The supply tether of a wearable machine plugs in at the chest, beside its circuit boards, and this part holds the socket there. It is fixed to the flat front of a 2 mm aluminium bracket by two 3 mm rivets, one 16 mm above the other; take the lower one as datum. Some 13 mm outboard of it the bracket bends back by 46 degrees, which leaves room for the nut and the socket's rear. The socket's centre must lie 36 mm outboard and 8 mm up, clear of the plugs at the boards' edge, which begins 11 mm inboard. The socket has an M20x1 thread, a 26 mm flange in front and a nut 24 mm across flats behind. A tug of 50 N on the tether must do no harm. Two a year, for use indoors.

A tug square to the plate gives 50 N x 36 mm = 1.8 Nm, but a slanting one, forward and inboard, is the worst case: the tether leaves its plug some 70 mm in front of the plate, so the lever grows to 79 mm and the moment to 3.9 Nm. Across the rivet holes, a plate 36 mm wide and 2 mm thick would then see about 200 MPa, and 5052-H32 yields at roughly 190. So the plate is 3 mm thick, which brings the stress down to about 90 MPa, and its rivets grip 5 mm, with the bracket's 2. It can then stay flat, without a fold or a rib.

It is 58 x 36 mm with 2 mm corners. The 20.3 mm hole passes the M20 thread, and 2 mm of plate shows beyond the flange at the outer end. The inner end stops 7 mm past the rivets, 4 mm short of the boards' edge. Two 3.2 mm holes take the rivets.

As a separate plate it can be fitted with socket and nut on the bench, where a spanner has room, and then riveted on. It is to be cut by laser from 3 mm sheet, not from the bracket's 2 mm, and deburred.

CAD program (CadQuery, mm):

```python
"""Socket plate. The lower rivet, the brief's datum, is at (-107, 26); -x points outboard, y up, and z forward from the face that lies on the bracket."""

import cadquery as cq

RIVET_D = 3
SOCKET_PLATE_T = 3  # at the bracket's 2 mm, a slanting tug on the tether would bend it for good
SOCKET_AT, SOCKET_D, PLATE_SCREWS = (-143, 34), 20, [(-107, 26), (-107, 42)]

RIVET_HOLE = RIVET_D + 0.2

x, y = SOCKET_AT

result = (
    cq.Workplane("XY")
    .polyline([(x - 15, y - 16), (-100, y - 16), (-100, y + 20), (x - 15, y + 20)])
    .close()
    .extrude(SOCKET_PLATE_T)
    .edges("|Z")
    .fillet(2)
    .pushPoints([SOCKET_AT])
    .circle((SOCKET_D + 0.3) / 2)
    .cutThruAll()
    .pushPoints(PLATE_SCREWS)
    .circle(RIVET_HOLE / 2)
    .cutThruAll()
)
```
